Behind the wing, the flat deck of an aircraft's pod has a service opening that must be closed against rain and grit. The closure also carries the engine's air box. Distances run forward from the pod's rear edge, widths from the centreline. The opening reaches from 25 to 170 mm and 150 mm to each side, with threaded inserts for M3 at ±163, at 28 and 178. The air box weighs 0.3 kg and has M3 ears at ±60, at 31 and 101. The deck is 182 mm wide each side at the rear, and the wing's trailing edge passes 9.5 mm above it at 209. At 3.8 g the air box pulls with 11 N, and the engine shakes it through a soft hose. Yearly need: 40.

A flat opening with little load on it needs only a flat sheet, so I laser-cut the cover from 2 mm ABS. It takes the same paint as the deck.

It is 352 × 190 mm, from 2 to 192 mm ahead of the pod's rear edge. That gives an overlap of 22 to 26 mm round the opening, enough for ten screws and a strip of foam, and the front edge stays 17 mm short of the wing. The two front corners have a 20 mm radius.

The overlap alone does not keep rain out. With screws at the corners only, the long edges are free for 326 mm: if the air box pulls upward with 11 N, the 103 mm of sheet between its ears and the screws bends by 5.5 × 103³ / (3 × 2200 × 127) = 7 mm, and the edges gape. So a strip of soft closed-cell nitrile foam, 10 × 2 mm, is stuck under the rim, where all the deck screws pass through it, and six more screws hold the edges: at ±90, 19 mm, at ±163, 103 mm and at ±55, 181 mm from the pod's rear edge. I ask the deck's designer for six more M3 inserts at these places. The screws then stand at most 110 mm apart, except for 180 mm at the rear, where the air box stiffens the sheet.

At the screws the foam is squeezed to 1 mm. Even if all 11 N pull at the middle of the 162 mm between the front and rear rows, the sheet rises there by 11 × 162³ / (48 × 2200 × 127) = 3.5 mm, over the opening, but at the foam's inner edge, 5 mm from the screws, by only 5 × 3 × 3.5 / 162 = 0.3 mm. There the foam stays squeezed.

Between the screws the foam's own push counts for more. At about 0.05 N/mm² it presses with 55 N on the 110 mm between two of them, which would bend a rim 40 mm wide by 55 × 110³ / (384 × 2200 × 27) = 3 mm. So the sheet gives way until the foam is nearly 2 mm thick again and hardly presses on the deck. Whether that keeps rain out has to be tested with a hose; if it does not, more screws must go between these.

The deck screws are M3 × 12, 2 mm longer than they would be without the foam. They have a nylon patch, because on foam they cannot be drawn tight enough to hold against vibration. All ten are undone to open the deck.

Fourteen 3.4 mm holes take M3 screws: ten into the deck and four through the air box's ears. With the outer ten undone and the intake hose released, cover and air box come away together and the equipment below is open. Whether 2 mm is stiff enough against engine vibration has to be tested on a running engine.

The model, in CadQuery:

```python
"""Deck cover. y runs forward, and the pod's rear edge lies at y = FIREWALL_Y; z = 0 is the middle of the sheet."""

import cadquery as cq

FIREWALL_Y = -238
DECK_COVER = (176, FIREWALL_Y + 2, -46, 2)
COVER_SCREWS = ((163, -210), (163, -60), (90, -219), (163, -135), (55, -57))  # they pass through a strip of foam, 10 x 2, under the rim
AIR_BOX_Y = -172


def paired(*places):
    """Each (x, y), and its image on the left."""
    return [(k * x, y) for x, y in places for k in (1, -1)]


AIR_BOX_SCREWS = paired((60, AIR_BOX_Y - 35), (60, AIR_BOX_Y + 35))

half, y0, y1, thickness = DECK_COVER

result = (
    cq.Workplane("XY")
    .center(0, (y0 + y1) / 2)
    .box(2 * half, y1 - y0, thickness)
    .edges("|Z")
    .edges(">Y")
    .fillet(20)
    .faces(">Z")
    .workplane(origin=(0, 0, 0))
    .pushPoints(paired(*COVER_SCREWS) + AIR_BOX_SCREWS)
    .hole(3.4)
)
```
